Two satellite receivers under a drone's lid look up through holes in it, and each needs a weatherproof cover that signals can pass. Measured from the hole's centre on the lid's upper face, the hole is 70 mm across through 1.2 mm of plastic, the lid is flat for 69 mm round it, and the receiver's face, 60 mm across, stands 0.3 mm above it. The cover meets rain, sun and a pressing hand, and 300 are needed a year.

At 300 a year a mould isn't worth its price, and metal would blind the receiver. I print the cover in PA12 powder, tumble it smooth and paint it against the sun.

It is a low dome, 103 mm across and 6 mm high, so that water runs off. The 1.5 mm wall stays well clear of the receiver's face. The dome laps the lid by 16.5 mm all round the hole, and its rim is bonded down far from the opening.

A ring under the dome, 69.4 mm outside, drops 0.8 mm into the hole and centres the cover while the adhesive sets. That is less than the lid's thickness, so nothing sticks out below. The ring is 1 mm thick and clears the receiver by 3.7 mm a side. It also stiffens the dome, two thirds of the way out, against a pressing hand.

CAD program (CadQuery, mm):

```python
"""Antenna cover. A low dome; the ring under it centres it in the lid's hole."""

import cadquery as cq

COVER_D = 103
COVER_EDGE = 2.5
COVER_H = 6
COVER_WALL = 1.5
ANTENNA_HOLE = 70

r, ring = COVER_D / 2, ANTENNA_HOLE / 2 - 0.3


def dome(inset):
    """A solid dome, level at its top, with its top and side moved in by inset."""
    radius, edge, top = r - inset, COVER_EDGE - inset, COVER_H - inset
    rise = top - edge
    arc_r = (radius**2 + rise**2) / (2 * rise)
    mid = (radius / 2, top - arc_r + (arc_r**2 - (radius / 2) ** 2) ** 0.5)
    return (
        cq.Workplane("XZ")
        .moveTo(0, top)
        .threePointArc(mid, (radius, edge))
        .lineTo(radius, 0)
        .lineTo(0, 0)
        .close()
        .revolve(360, (0, 0), (0, 1))
    )


cover = (
    dome(0)
    .cut(dome(COVER_WALL))
    .edges("%CIRCLE")
    .filter(lambda e: abs(e.radius() - r) < 0.01)
    .edges(">Z")
    .fillet(COVER_WALL)
)

centring_ring = (
    cq.Workplane("XY", origin=(0, 0, -0.8))
    .circle(ring)
    .circle(ring - 1)
    .extrude(COVER_H - 2.4 + 0.8)
)

result = cover.union(centring_ring)
```
